- Back half of a gear case that carries three driven wheels in a star and tumbles about its middle axis on stairs. Datum: that axis; back face z = 0, open side up; arms 120° apart.
- Hub: 54 mm pilot, 78 × 5 mm flange seated at z = 8 from the open side, six M5 on a 64 mm circle. A rubber lip runs on the back face at 85 mm diameter.
- Each arm: fixed idler pin, 11.97 mm, foot at z = 3, 87 mm out; wheel bearing, 32 × 9 mm, z = 3 to 12, 138 mm out.
- Gears: z = 13.5 to 26.5, tips 112, 70 and 40 mm; the 70 mm idlers have 20 mm hubs from z = 12.3 to 27.7.
- Lid at z = 28: M4 screws 167.5 mm out on each arm, and at (124.4, ±34.2) and (64.5, ±50.2) along and across it.
- Loads: 2 kN a bearing, 4.1 kN a pin, whose other end the lid holds, 108 N m at the hub.
- Midway between arms, stair noses reach in to 91 mm.
- Grease inside, grit outside. 80 a year.

The gears need exact centres, 87 mm and then 51 mm apart, in a light closed box. At 80 a year I mill it from 6061-T6 plate and bore all seven centres in one set-up from the open side.

The outline is a three-armed star. Its waists come in to about 70 mm from the axis, some 20 mm clear of a stair nose, so only the tyres touch.

The side walls are 3 mm. The floor is also 3 mm, with 10 mm wide ribs and bosses standing to z = 12 that tie the hub's ring to the bearings. The bearing and pin holes are blind, so no grease can leave through them. Each pin is pressed into an 11.94 mm hole, 0.03 mm tight. The lid's threads sit in small ears outside the wall, which leaves the rim free for a seal. Inside corners of 6.5 mm suit a 12 mm cutter.

The part in build123d (millimetres):

```python
"""Carrier case."""

import math
from build123d import *

def polar(r, angle, centre=(0, 0)):
    return centre[0] + r * math.cos(math.radians(angle)), centre[1] + r * math.sin(math.radians(angle))


def bolt_circle(d, count, start=0, centre=(0, 0)):
    return [polar(d / 2, start + 360 * k / count, centre) for k in range(count)]


PITCH = {3: 0.5, 4: 0.7, 5: 0.8, 6: 1, 8: 1.25, 10: 1.5, 12: 1.75}
EDGE, MILLED_CORNER = 0.5, 6.5  # lead-in chamfer; inside radius
MODULE = 2
SUN_TEETH, IDLER_TEETH, PINION_TEETH = 54, 33, 18  # a step-up of three: a blocked wheel tumbles the carrier at a friction of 0.6, which keeps the sun under 110 N m
IDLER_R = MODULE * (SUN_TEETH + IDLER_TEETH) / 2
CLUSTER_R = IDLER_R + MODULE * (IDLER_TEETH + PINION_TEETH) / 2
ARMS = (90, 210, 330)
CASE_H = 28
CASE_FLOOR = 3
CASE_WALL = 3
CASE_CORNER = 27
CASE_TAPER, CASE_WAIST_R = 15, 150  # a three-armed star, whose waists stay 20 clear of a stair's nose
CASE_WAIST_AT = (CLUSTER_R * math.sin(math.radians(CASE_TAPER)) + CASE_CORNER + CASE_WAIST_R) / math.cos(math.radians(30 - CASE_TAPER))
CASE_BOSS_H, CASE_PAD_H, CASE_SEAT_Z, CASE_RING_D, CASE_RIB_W = 12, 8, 3, 88, 10
LID_BOSS_D = 50
EAR_R, EAR_OUT, EARS_ALONG = 4.5, 2.5, (22, 84)  # the lid's screws stand outside the seal


def beside_arm(arm, side, along, out):
    """A place by a flank of the carrier's arm, measured from the arm's round end."""
    return polar(along, arm + side * (180 - CASE_TAPER), polar(CASE_CORNER + out, arm + side * (90 - CASE_TAPER), polar(CLUSTER_R, arm)))


LID_SCREWS = [polar(CLUSTER_R + CASE_CORNER + EAR_OUT, arm) for arm in ARMS] + [beside_arm(arm, side, along, EAR_OUT) for arm in ARMS for side in (-1, 1) for along in EARS_ALONG]
IDLER_PIN_D = 12
IDLER_PIN_HOLE = 11.94
HUB_BOLTS = bolt_circle(64, 6)
HUB_PILOT_D = 54
HUB_FLANGE_D = 78


def outline(corners, plane=Plane.XY):
    """A polygon; a third number rounds that corner."""
    with BuildSketch(plane) as sketch:
        Polygon(*[corner[:2] for corner in corners], align=None)
        for x, y, *radius in corners:
            if radius:
                fillet(sketch.vertices().sort_by_distance((x, y, 0))[0], radius[0])
    return sketch.sketch


def wrapped(circles, plane=Plane.XY):
    """The outline that runs anticlockwise round circles (x, y, r); r is negative in a hollow and 0 at a sharp corner."""
    ways = [math.degrees(math.atan2(b[1] - a[1], b[0] - a[0]) - math.asin((b[2] - a[2]) / math.dist(a[:2], b[:2]))) - 90 for a, b in zip(circles, circles[1:] + circles[:1])]
    with BuildSketch(plane) as sketch:
        with BuildLine():
            for k, (x, y, r) in enumerate(circles):
                come, go, after = ways[k - 1], ways[k], circles[(k + 1) % len(circles)]
                sweep = (go - come) % 360 if r > 0 else -((come - go) % 360)
                if r:
                    ThreePointArc(polar(r, come, (x, y)), polar(r, come + sweep / 2, (x, y)), polar(r, go, (x, y)))
                Line(polar(r, go, (x, y)), polar(after[2], go, after[:2]))
        make_face()
    return sketch.sketch


def sharp_corners(sketch):
    """The vertices at which an outline has a kink."""
    return [b.vertices().sort_by_distance(b @ 0)[0] for face in sketch.faces() for edges in [face.outer_wire().order_edges()]
            for a, b in zip(edges[-1:] + edges[:-1], edges) if (a % 1).get_angle(b % 0) > 1]


def chamfered(profile):
    """A turned profile (r, z), with a chamfer at each corner that has a third number."""
    points = []
    for k, (r, z, *size) in enumerate(profile):
        for other in (profile[k - 1], profile[(k + 1) % len(profile)]) if size else ():
            part = size[0] / math.dist((r, z), other[:2])
            points.append((r + (other[0] - r) * part, z + (other[1] - z) * part))
        if not size:
            points.append((r, z))
    return points


def turn(profile, mode=Mode.ADD):
    revolve(outline(chamfered(profile), Plane.XZ), Axis.Z, mode=mode)


def level(z):
    return Plane.XY.offset(z)


def bore(plane, points, steps):
    """Round holes from a face; steps are (d, depth) down their sides."""
    with BuildPart() as tool:
        turn([(0, 0), *[(d / 2, -depth) for d, depth in steps], (0, -steps[-1][1])])
    with Locations(*[plane.location * Pos(x, y) for x, y in points]):
        add(tool.part, mode=Mode.SUBTRACT)


def drill(plane, points, d, depth, lead_in=0):
    bore(plane, points, [(d + 2 * lead_in, 0), *([(d, lead_in)] if lead_in else []), (d, depth)])


def tap(plane, points, d, depth):
    """Blind threads, drilled three pitches deeper."""
    core = round(d - PITCH[d], 1)
    bore(plane, points, [(d, 0), (d, depth), (core, depth), (core, depth + 3 * PITCH[d])])


def on_arms(r):
    return [polar(r, arm) for arm in ARMS]


def carrier_star(inset, plane=Plane.XY):
    return wrapped([circle for arm in ARMS for circle in ((*polar(CLUSTER_R, arm), CASE_CORNER - inset), (*polar(CASE_WAIST_AT, arm + 60), -CASE_WAIST_R - inset))], plane)


def carrier_outline():
    with BuildSketch() as sketch:
        add(carrier_star(0))
        with Locations(*LID_SCREWS):
            Circle(EAR_R)
        for way in (1, -1):  # out and back, which blends the ears into the wall
            offset(amount=way * MILLED_CORNER)
    return sketch.sketch


with BuildPart() as case:
    extrude(carrier_outline(), CASE_H)
    extrude(carrier_star(CASE_WALL, level(CASE_BOSS_H)), CASE_H, mode=Mode.SUBTRACT)  # the gears' room
    with BuildSketch(level(CASE_FLOOR)) as bays:  # between six ribs, which run from the hub's ring to the waists and to the wheels
        add(carrier_star(CASE_WALL))
        Circle(CASE_RING_D / 2, mode=Mode.SUBTRACT)
        with PolarLocations(CLUSTER_R / 2, 6, ARMS[0]):
            Rectangle(CLUSTER_R, CASE_RIB_W, mode=Mode.SUBTRACT)
        with Locations(*on_arms(IDLER_R)):
            Circle(IDLER_PIN_D, mode=Mode.SUBTRACT)
        with Locations(*on_arms(CLUSTER_R)):
            Circle(LID_BOSS_D / 2, mode=Mode.SUBTRACT)
        fillet(sharp_corners(bays.sketch_local), MILLED_CORNER)
    extrude(amount=CASE_BOSS_H, mode=Mode.SUBTRACT)
    seat = CASE_BOSS_H - CASE_SEAT_Z
    bore(level(CASE_BOSS_H), on_arms(CLUSTER_R), [(33, 0), (32, EDGE), (32, seat), (26, seat), (26, seat + 0.5)])
    drill(level(CASE_BOSS_H), on_arms(IDLER_R), IDLER_PIN_HOLE, seat, EDGE)
    drill(level(CASE_BOSS_H), [(0, 0)], HUB_FLANGE_D + 1, CASE_BOSS_H - CASE_PAD_H)
    drill(level(CASE_PAD_H), [(0, 0)], HUB_PILOT_D, CASE_PAD_H, EDGE)
    drill(level(CASE_PAD_H), HUB_BOLTS, 5, CASE_PAD_H)
    tap(level(CASE_H), LID_SCREWS, 4, 10)

result = case.part
```
